- Joins a 2 mm stainless stay wire to the flat top of a robot's tilting mast. The wire holds the shore cable's loop away from the track.
- Held by one nylon M3 screw, which must shear first if the wire fouls, at 200 N at most.
- The wire is looped through and closed by a ferrule. It leaves about 20 mm from the screw and pulls mostly along the top face, but also downward, by about 32° with the mast upright and 46° with it tilted 30° forward.
- The M3 screw stands 7 mm from both edges at a corner of the top, so the wire's end of the tab hangs out past the edge.
- An M6 screw of the nozzle clamp stands 13.6 mm from the M3 screw, centre to centre.
- Used in fresh water, near hands. The robot needs one, so 60 a year.

The nylon screw is meant to be the weak link, so the tab only has to outlast 200 N. A flat strip of 304, 1.5 mm thick and 12 mm wide with round ends, does that in a straight pull, but bends at the top's edge. Beside the wire's 5 mm hole 7 × 1.5 = 10.5 mm² remains, which gives 19 MPa in plain tension. The top's edge is harder on it. It crosses the tab about 9 mm from the screw, so the downward part of the pull has a lever of 11 mm. It is greatest with the mast tilted forward, 200 × sin 46° = 144 N. On 12 × 1.5² / 6 = 4.5 mm³ that makes about 350 MPa, and 304 yields at about 210 MPa. 304 is too tough to tear there, but the tab as drawn can bend down over the edge before the screw shears, and the screw must go first. The tab must therefore be 2.5 mm thick: on 12 × 2.5² / 6 = 12.5 mm³ the same pull makes about 127 MPa.

The holes are 20 mm apart. The screw's hole is 3.4 mm, so the tab can turn into line with the wire, and the screw is loaded in shear across its shank. With the mast tilted forward, though, only 200 × cos 46° = 139 N of the pull shears it, while the tab levers its head up over the edge with about 144 × 11 / 9 = 176 N. Whether the two together break it by 200 N must still be tried. With a 6 mm radius round the screw, the tab passes the neighbouring M6 screw with more than 4 mm to spare.

It is laser cut and then tumbled, because a raw cut edge would chafe the wire's strands and catch fingers. Stainless steel needs no coating here, and a coating would soon wear off under the loop.

The part in build123d (millimetres):

```python
"""Stay tab. About its screw; the stay wire is looped through its other eye.
The screw is of nylon, and is the weak link: if the wire fouls, it shears at 200 N, which is 31 N m on the tilt drive"""

from build123d import *

SKIN = 1.5
COVER_HOLE = 5
STAY_TAB = (20, 12)
SHEAR_SCREW = 3

spacing, width = STAY_TAB
with BuildPart() as tab:
    with BuildSketch():
        SlotCenterPoint((spacing / 2, 0), (0, 0), width)
        Circle(SHEAR_SCREW / 2 + 0.2, mode=Mode.SUBTRACT)
        with Locations((spacing, 0)):
            Circle(COVER_HOLE / 2, mode=Mode.SUBTRACT)
    extrude(amount=SKIN)

result = tab.part
```
